Three vacuum chambers share one upright manifold at the back of an oven, 150 ovens a year. Datum: the middle of the manifold's lower end, X right, Y back, Z up.

Branch pipes of 25.4 mm outside and 22.2 mm bore arrive from the right at Z 36.1, 596.1 and 1,156.1. The outlet pipe, the same size, leaves to the rear at Z 33.9. The lower end stands on a 44.5 mm square drain block with a flat top and a 25 mm round mouth, straight for 9 mm and coned below. A stay from the frame's upper rail holds the manifold by a stud on its rear face at Z 1,554; the stud's foot is 13 mm across. The upper end is closed by a plate.

Inside is vacuum down to 100 Pa, with solvent vapour that condenses and must run down to the drain. It must be leak tight.

Pipes come from two directions, and every joint must be a continuous weld. On round tube each pipe end would need a saddle cut. I take square tube instead, 38.1 mm with a 1.6 mm wall: the pipes then meet flat faces, and plain 25.5 mm holes are enough. The stud also gets a flat seat.

Flat walls have to stand the atmosphere. Across 34.9 mm inside, 0.101 x 34.9² / 12 over 0.43 mm³ per mm is about 24 MPa, so the thin wall will do. The passage is far larger than a branch's bore, and it runs straight down to the drain block. On a flat top it doesn't drain dry: between the square bore and the block's 25 mm mouth lies a ledge, 5 mm wide at the sides and nearly 12 mm in the corners, where condensate stands. So I ask the drain block's designer to mill the top to a funnel that falls 3 mm from the edge of the tube's bore, 34.9 mm square with 1.4 mm corner radii, to the mouth. Even in the corners that slopes by 14 degrees. It takes 3 of the mouth's 9 mm of straight depth, and leaves the rim flat outside the bore, where the tube's wall stands and is welded.

The metal is 304, passivated after welding, which stands the solvent. The tube is 1,574 mm long. That is over 400 mm more than the top branch needs, but it lets the manifold reach its stay and stand as its own column.

CAD program (build123d, mm):

```python
"""Vacuum header."""

from build123d import *

SKIN = 1.52
WALL = 3.04
TUBE = 38.1
TUBE_R = 4
THIN_TUBE_R = 3
DEEP_TUBE = 63.5
BASE_Z = 120
TOP_Z = 1830
TIERS, PITCH = range(3), 560
SILL_T = 9.525
FRAME_TOP = TOP_Z - SKIN
FRAME_Z = BASE_Z + SILL_T
BEARER_Z = [FRAME_Z + DEEP_TUBE / 2 + i * PITCH for i in TIERS]
ROOM_H = 300
LINER_Z = ROOM_H / 2 + WALL
RIB_H = 40
PAD_T = 16
CHAMBER_Z = [z + DEEP_TUBE / 2 + PAD_T + RIB_H + LINER_Z for z in BEARER_Z]
PORT_Z = 60
PIPE_WALL = 1.6
PIPE_HOLE = 25.5
KF_L = 20
KF_WEB = 3.9
KF_ARM = 50
BELLOWS_L = 50
BRANCH_DROP = 100
CUFF_FLOOR = 3
HEADER_Z = (FRAME_Z + TUBE + WALL, FRAME_TOP - TUBE - 20)
VALVE_Z = [z + PORT_Z for z in CHAMBER_Z]
BELLOWS_FOOT = KF_ARM + KF_WEB + KF_L + CUFF_FLOOR + BELLOWS_L
BRANCH_TOP = BELLOWS_FOOT + CUFF_FLOOR
OUTLET_Z = 230
SUMP_H = 25.4
SUMP_TOP = HEADER_Z[0] + SUMP_H
X, Y, Z = Vector(1, 0, 0), Vector(0, 1, 0), Vector(0, 0, 1)
CUT = Mode.SUBTRACT
ORIGIN = [(0, 0)]


def rounded(w, h, r=0, places=ORIGIN):
    with BuildSketch() as shape:
        with Locations(*places):
            RectangleRounded(w, h, r) if r > 0 else Rectangle(w, h)
    return shape.sketch


def discs(d, places=ORIGIN):
    with BuildSketch() as shape:
        with Locations(*places):
            Circle(d / 2)
    return shape.sketch


def across(axis, level):
    """The sketch plane across an axis: (y, z) across x, (x, z) across y, (x, y) across z."""
    return {"x": Plane.YZ.offset(level), "y": Plane.XZ.offset(-level), "z": Plane.XY.offset(level)}[axis]


def prism(sketch, axis, span, mode=Mode.ADD):
    extrude(across(axis, min(span)) * sketch, max(span) - min(span), dir={"x": X, "y": Y, "z": Z}[axis], mode=mode)


def drill(d, axis, span, places=ORIGIN):
    prism(discs(d, places), axis, span, CUT)


def box_tube(w, h, wall, axis, span, r=TUBE_R):
    prism(rounded(w, h, r), axis, span)
    prism(rounded(w - 2 * wall, h - 2 * wall, r - wall), axis, span, CUT)


with BuildPart() as part:
    box_tube(TUBE, TUBE, PIPE_WALL, "z", (0, HEADER_Z[1] - SUMP_TOP), THIN_TUBE_R)
    drill(PIPE_HOLE, "x", (0, TUBE), [(0, z - BRANCH_TOP - BRANCH_DROP - SUMP_TOP) for z in VALVE_Z])
    drill(PIPE_HOLE, "y", (0, TUBE), [(0, OUTLET_Z - SUMP_TOP)])

result = part.part
```
